Fans blow 160 m³/h through a power module, but most of it would pass beside the heat sinks. Design a barrier across the module, at the inlet ends of four sinks that reach 110 °C. Live boards lie under it.

Datum: the tray's middle, y across the air, z from the boards' top.
- Tray: inside walls at y ±179, floor at z -9, cover at z 74. On the wall at y -179 a 2 mm flange begins at z 41.
- Potting: up to z 5, in a tub whose rim is at y ±165.5, z 7.
- Fins: 30 mm wide, starting at y -111, -26, 59 and 113, from z 8 to 71, with 23 gaps of 2 mm a sink.
- Copper links 12 mm wide cross the barrier on the boards at y -53 and 19. Hot chokes stand behind them.
- Keep clear, from the boards up: 28 wide x 22 high at y -135 and 106 for capacitors; y 147 to 158, up to z 24, for wires.

Quantity: 2,000 a year.

The barrier must stand heat close over live boards, so it is an insulating sheet: aramid paper, 1.5 mm thick. It is flat, so one die cuts the outline and all openings. It is bonded to the sinks' ends.

The sheet is 357 mm wide, 0.5 mm short of each wall, and ends 0.3 mm under the cover. Over the boards its lower edge is at z 2, so it stands 3 mm deep in the potting and no air slips under. Outside the tub it runs down almost to the tray's floor, with a notch over each rim. An upper corner is cut back for the flange.

Four windows, 30 x 60 mm, open onto the fins. I estimate that 70% of the air takes them, still to be tested: 0.7 x 0.044 m³/s through 4 x 23 x 2 x 30 mm² is 5.6 m/s.

The slots over the copper links are 14 mm wide. They go up to z 40, far above the links, so that some air blows on the chokes behind. Further notches clear the capacitors and wires.

The model, in build123d:

```python
"""Converter guide, drawn flat: x is the brief's y, y is its z, and the thickness grows from the sinks' ends against the air.
It clears the Y capacitors and the wires; a slot over each link bar blows on a resonant choke."""

from build123d import *

THIN = 1
MODULE_W = 360
MODULE_H = 85
TRAY_H = MODULE_H - THIN
BOARD_T = 2
BOARD_Z = 8
BOARD_TOP = BOARD_Z + BOARD_T
LINER_W = 331
LINER_H = 16
LINK_YS = (19, -53)
CONVERTER_SINKS = [(-72, y) for y in (-120, 104, -35, 50)]
SINK_H = 71
SINK_SPINE = 9
FIN_L = 30
FIN_PITCH = 2.7
FINS = 24
GUIDE_T = 1.5
GUIDE_GAP = 2
GUIDE_PLAY = 0.5
BOARD_Y_CAPACITORS = [(-26.5, -135), (-26.5, 106)]  # from the output's minus and plus to earth
BLOCK_Z = 56
CUT = Mode.SUBTRACT


def outline(corners):
    """A face through corners (x, y) or (x, y, radius)."""
    with BuildSketch() as sketch:
        Polygon(*[c[:2] for c in corners], align=None)
        for x, y, radius in (c for c in corners if len(c) == 3):
            fillet(sketch.vertices().sort_by_distance((x, y, 0))[0], radius)
    return sketch.sketch


def span(x0, x1, y0, y1, r=0):
    return outline([(x, y, r) if r else (x, y) for x, y in ((x0, y0), (x1, y0), (x1, y1), (x0, y1))])


def air_guide(sinks, *windows):
    """A sheet from wall to wall and from the potting to the cover, bonded to the inlet ends of a row of heat sinks, so that the air takes their fins.
    A further window is (from, to, bottom, top) over the board."""
    wall, liner, floor = MODULE_W / 2 - THIN, LINER_W / 2 + GUIDE_PLAY, THIN - BOARD_TOP
    with BuildPart() as guide:
        with BuildSketch():
            add(span(GUIDE_PLAY - wall, wall - GUIDE_PLAY, floor + GUIDE_PLAY, TRAY_H - BOARD_TOP - 0.3, 1))
            add(span(-liner, liner, floor, GUIDE_GAP), mode=CUT)
            with Locations([(way * (liner - 2), floor) for way in (1, -1)]):
                RectangleRounded(4, 2 * (LINER_H + 2 * GUIDE_PLAY), 1, mode=CUT)  # over the liner's rim
            add(span(-wall, 2 + GUIDE_PLAY - wall, BLOCK_Z - 6 - BOARD_TOP, TRAY_H), mode=CUT)  # for the terminal block's flange
            for window in (*[(y + SINK_SPINE, y + SINK_SPINE + FIN_L, SINK_H - (FINS - 1) * FIN_PITCH, SINK_H - 2) for _, y in sinks], *windows):
                add(span(*window, 1), mode=CUT)
        extrude(amount=GUIDE_T)
    return guide.part


result = air_guide(CONVERTER_SINKS, *[(y - 14, y + 14, 0, 22) for _, y in BOARD_Y_CAPACITORS], (147, 158, 0, 24), *[(y - 7, y + 7, 0, 40) for y in LINK_YS])
```
